On a ball screw's journal, a lock nut has to press on the inner ring of a thrust bearing and on nothing else. This part passes the push on. Measure from the bearing's face, back toward the nut.

The inner ring is 10 mm in bore and 13.8 across. The seal starts at 14.0 and lies 0.3 mm behind the face. The nut is 16 across flats and 6 high, and must stay at least 1 mm clear of the bearing. The journal is 9.99 mm; its M10 x 1 thread starts 0.5 mm from the face and ends at 8 mm. The nut should have at least 5 mm on it.

The preload is only 100 N, so an uneven push would spoil it. A stalled motor adds 1,244 N. Everything turns at up to 1,200 rpm, indoors. 1,000 a year.

A plain ring does this. At 2 mm long it holds the nut well clear of the seal and leaves the nut on the thread, flush with the thread's end.

The outside is 13.5 mm, just inside the inner ring's 13.8 mm, so it stays clear of the seal. The bore is 10.1 mm, because the ring has to pass over the M10 thread. The end toward the bearing has 0.2 mm chamfers.

What matters is that the faces are parallel, since a wedge would tilt the bearing's ring under so light a preload. So the ring is turned from free-cutting steel bar and both faces are ground. Inside the chamfers the face has about 48 mm², so 1,344 N gives 28 MPa, which needs no hardening. Blackening and oil are enough against rust indoors.

The part in OpenSCAD (millimetres):

```openscad
// Spacer. The nut's end lies on z = 0, and the end at the bearing's face on z = 2.

$fn = 96;

// keeps the lock nut off the outer ring
SPACER_D = 13.5;
SPACER_BORE = 10.1;
SPACER_L = 2;
SPACER_EDGE = 0.2;

module spacer() {
    rotate_extrude()
        polygon([
            [SPACER_BORE / 2, 0],
            [SPACER_D / 2, 0],
            // the end that goes on first
            [SPACER_D / 2, SPACER_L - SPACER_EDGE],
            [SPACER_D / 2 - SPACER_EDGE, SPACER_L],
            [SPACER_BORE / 2 + SPACER_EDGE, SPACER_L],
            [SPACER_BORE / 2, SPACER_L - SPACER_EDGE]
        ]);
}

spacer();
```
